We need a sliding wedge that presses a rubber sleeve onto a microphone stem; four work together, so 200,000 a year.

Datum: stem axis, z plus toward the microphone. The sleeve's outside has radius 14.5. It offers a pocket 8 mm wide and 1.7 high from z −23.5 to −20.5 for the wedge's front end, and a soft stop at z −38.7 behind it. The sleeve's shoulder, at z −23.5, is to be pushed forward.

The ABS housing has a radial slit, 3.2 mm wide at z −19.5 and 3.7 at z −42.5. A 25° ramp closes it, through radius 21 at z −20.5 and ending at radius 25, z −29. Beyond the ramp there is room to radius 30. A flat acetal ring, radius 16.75 to 19.5, pushes from behind at z −32 and travels 7.3 mm. Its push on each wedge is 29 N, at worst 86 N. The wedge must slide back by itself when the ring retreats.

It slides on ABS and acetal under load, so I use PA6, which is tough and unlike both. At 200,000 a year it is moulded in several cavities, drawn radially.

A pad, 8 mm wide, 1.7 thick and 17.5 long, is hollowed to the sleeve's 14.5 mm radius, so it presses along the stem and not at a point. A fin stands on its back, 3.2 mm thick at the pad and about 3 mm at its outer edge; that taper is its draft and gives it play in the slit.

The fin's sloped edge follows the 25° ramp out to radius 26. With tan 25° = 0.47, well above the friction to expect, the rubber can push the wedge back down. The fin's rear edge at z −32 takes the ring, and its front edge pushes the sleeve's shoulder.

The nose is gated, so it stops 0.7 mm short of the pocket's floor and the scar never touches the rubber.

CAD program (FreeCAD, mm):

```python
"""Jaw."""

import math

import FreeCAD as App
import Part
from FreeCAD import Vector

LEAST_DRAFT = 0.6
GATE_ROOM = 0.7  # clear in front of a gate's scar, which stands up to 0.5 proud
BASE_HOLE_R = 21
BORE = 25.4
COLLET_BACK = -40.5
COLLET_WALL = 1.8
COLLAR_BACK = -23.5
PIP_L = 1.8
PAD_W, PAD_T, POCKET_FLOOR = 8, 1.7, -20.5
FIN_T, FIN_R, FIN_BACK = 3.2, 26, -32
RAMP_ANGLE = 25
RAMP_START = -20.5
PAD_R, PAD_BACK = BORE / 2 + COLLET_WALL, COLLET_BACK + PIP_L
PAD_FRONT = POCKET_FLOOR - GATE_ROOM  # the gated nose stops short in its pocket: the fin pushes the collet


def ramp_z(radius):
    return RAMP_START - (radius - BASE_HOLE_R) / math.tan(math.radians(RAMP_ANGLE))


# A pad on the collet's back, and a fin that lies on the ramp
shoulder = BASE_HOLE_R + (RAMP_START - COLLAR_BACK) * math.tan(math.radians(RAMP_ANGLE))
root_y = FIN_T / 2
tip_y = root_y - FIN_R * math.tan(math.radians(LEAST_DRAFT))
width = Part.Face(Part.makePolygon([
    Vector(PAD_R, -root_y, 2 * FIN_BACK),
    Vector(PAD_R + FIN_R, -tip_y, 2 * FIN_BACK),
    Vector(PAD_R + FIN_R, tip_y, 2 * FIN_BACK),
    Vector(PAD_R, root_y, 2 * FIN_BACK),
    Vector(PAD_R, -root_y, 2 * FIN_BACK),
])).extrude(Vector(0, 0, -2 * FIN_BACK))
fin_profile = [
    (PAD_R + 1, COLLAR_BACK),
    (PAD_R + 1, FIN_BACK),
    (FIN_R, FIN_BACK + 0.1),
    (FIN_R, ramp_z(FIN_R)),
    (shoulder + 0.1, ramp_z(shoulder + 0.1)),
]
fin_points = [Vector(x, -FIN_T / 2, z) for x, z in fin_profile]
fin = (
    Part.Face(Part.makePolygon(fin_points + fin_points[:1]))
    .extrude(Vector(0, FIN_T, 0))
    .common(width)
)

side_y = PAD_W / 2
inner_x = math.sqrt(PAD_R**2 - side_y**2)
outer_x = math.sqrt((PAD_R + PAD_T)**2 - side_y**2)
inner_right = Vector(inner_x, -side_y, PAD_BACK)
outer_right = Vector(outer_x, -side_y, PAD_BACK)
outer_left = Vector(outer_x, side_y, PAD_BACK)
inner_left = Vector(inner_x, side_y, PAD_BACK)
pad_wire = Part.Wire([
    Part.LineSegment(inner_right, outer_right).toShape(),
    Part.Arc(outer_right, Vector(PAD_R + PAD_T, 0, PAD_BACK), outer_left).toShape(),
    Part.LineSegment(outer_left, inner_left).toShape(),
    Part.Arc(inner_left, Vector(PAD_R, 0, PAD_BACK), inner_right).toShape(),
])
pad = Part.Face(pad_wire).extrude(Vector(0, 0, PAD_FRONT - PAD_BACK))

result = pad.fuse(fin).removeSplitter()
Part.show(result)
```
